- One of two fore-and-aft rails on top of a ball launcher's frame. They carry the deck, the ball hopper and all that hangs below the deck.
- Positions run forward from the cabinet's middle, in mm.
- Below: two posts, 25 mm square, at -191.5 and 147.5, with their tops at 610 height.
- Above: the deck's underside at 635 height. M5 hopper screws come down through it at -130, 0 and 130, on the rail's centreline.
- Inboard: two cross rails, 25 mm square, at 44.5 and 147.5.
- Outboard: panels against a face 12.5 from the centreline, with M5 screws at -191.5, -37, 147.5 and 192.
- Load: 950 N downward in a kerb drop, taken at mid-span.
- 1,600 a year; one pattern for left and right.

Posts and deck leave exactly 25 mm of height, and the panels and cross rails want flat sides. Square tube of 25 x 25 x 3 mm gives all of these faces with nothing but a saw cut.

Between the posts the span is 339 mm. With 950 N in its middle the stress is 950 x 339 / 4 / 1,735 = 46 MPa. At the middle hopper screw's seat it is about 50 MPa. Beside the nearer cross rail's weld, where the heat has softened the metal, it has fallen to 32 MPa.

The rail is 406 mm long. It ends flush with the rear post's back and runs on to 202 mm in front, because the foremost panel screw sits 44.5 mm ahead of the front post's middle.

All threads are M5 rivet nuts in countersunk seats, flush so that deck and panels lie flat. The side seats are drilled in both faces, so one rail fits left and right. A cross rail covers one of the spare seats, which does no harm.

The part in FreeCAD (millimetres):

```python
"""Top rail. y runs forward from the cabinet's middle; x = 0 and z = 0 lie on the rail's centreline, at 622.5 height."""

import FreeCAD as App
import Part
from FreeCAD import Vector

PANEL = 2
RIVET_NUT = {5: (7, 7.9, 9.8), 6: (9, 9.9, 12.8)}  # hole, countersink, depth when set flush
CAB_X = 184
TUBE, TUBE_WALL, TUBE_R = 25, 3, 2  # welded inner frame
FRAME_X = CAB_X - PANEL - TUBE / 2
RAIL_L = 2 * FRAME_X - TUBE
FRONT_Y = 147.5
REAR_Y = FRONT_Y - RAIL_L - TUBE
TOP_RAIL_Y = (REAR_Y - TUBE / 2, 202)
TOP_SCREW_Y = (-37, FRONT_Y, 192)
HOPPER_SCREW_Y = (-130, 0, 130)
X = Vector(1, 0, 0)
Z = Vector(0, 0, 1)
SIDES = (-1, 1)


def nut_seats(tube, places, d=5):
    """Holes for rivet nuts in a tube's wall; each place points out of the tube."""
    hole, sink, _ = RIVET_NUT[d]
    tools = []
    for at, way in places:
        tools.append(Part.makeCylinder(hole / 2, TUBE_WALL + 1, at, -way))
        tools.append(Part.makeCone(sink / 2, 0, sink / 2, at, -way))  # 90 degrees
    return tube.cut(tools)


def box_tube(start, end):
    length = end - start
    outer = Part.makeBox(TUBE, length, TUBE, Vector(-TUBE / 2, start, -TUBE / 2))
    corners = [e for e in outer.Edges if e.BoundBox.YLength > length / 2]
    outer = outer.makeFillet(TUBE_R, corners)
    bore = TUBE - 2 * TUBE_WALL
    inner = Part.makeBox(bore, length + 2, bore, Vector(-bore / 2, start - 1, -bore / 2))
    return outer.cut(inner)


rail = box_tube(*TOP_RAIL_Y)
rail = nut_seats(rail, [(Vector(s * TUBE / 2, y, 0), X * s) for s in SIDES for y in (REAR_Y, *TOP_SCREW_Y)])  # in both sides, to suit left and right
rail = nut_seats(rail, [(Vector(0, y, TUBE / 2), Z) for y in HOPPER_SCREW_Y])

result = rail
Part.show(result)
```
